- Job: seal the lid of a box on a robot's flank that houses a motor amplifier, to IP65.
- Box: an opening of 96 × 52 mm with corners of radius 11. Round it runs a step 2 mm wide and 1.35 mm below the box's face.
- Lid: flat, and drawn down on the metal outside the step by eight screws.
- The amplifier hangs on the lid and passes through the opening with it. Its base measures 86 × 42 mm, centred.
- The lid is removed for service, and the seal stays on the box.
- Mud, hosing, −20 to 60 °C.
- Two per robot, so 120 a year.

A 2 mm strip on the step would be narrow to cut and to stick down. I let the ring overhang the opening by 1.5 mm, which makes it 3.4 mm wide. The hole left is 93 × 49 mm, so the amplifier's base still passes with 3.5 mm on every side.

The outer edge stays 0.1 mm short of the step's wall, so the foam lies flat. Closed-cell foam 2 mm thick stands 0.65 mm proud of the face. The lid squeezes it by about a third and then stops on metal, however hard the screws are turned.

The ring is laser cut in one piece with an adhesive back, which holds it on the step.

The part in CadQuery (millimetres):

```python
"""Side lid gasket, drawn in its place on the robot: y points out of the flank and z up. The box's face lies at y = 208, and the middle of its opening at x = 0, z = 150."""

import cadquery as cq

GASKET = 2
GASKET_SEAT = 1.35
GASKET_LAND = 2
GASKET_LIP = 1.5
SIDE_BOX_ROOM = (-48, 48, 124, 176)
SIDE_BOX_Y = 208
SIDE_BOX_CORNER = 11


def widened(by):
    """The box's opening, widened all round and as thick as the gasket, on the floor of its step."""
    x0, x1, z0, z1 = SIDE_BOX_ROOM
    return (
        cq.Workplane("XY", origin=((x0 + x1) / 2, SIDE_BOX_Y - GASKET_SEAT, (z0 + z1) / 2))
        .box(x1 - x0 + 2 * by, GASKET, z1 - z0 + 2 * by, centered=(True, False, True))
        .edges("|Y")
        .fillet(SIDE_BOX_CORNER + by)
    )


def make_side_lid_gasket():
    """Drawn at its free thickness, on the floor of its step."""
    return widened(GASKET_LAND - 0.1).cut(widened(-GASKET_LIP))


result = make_side_lid_gasket()
```
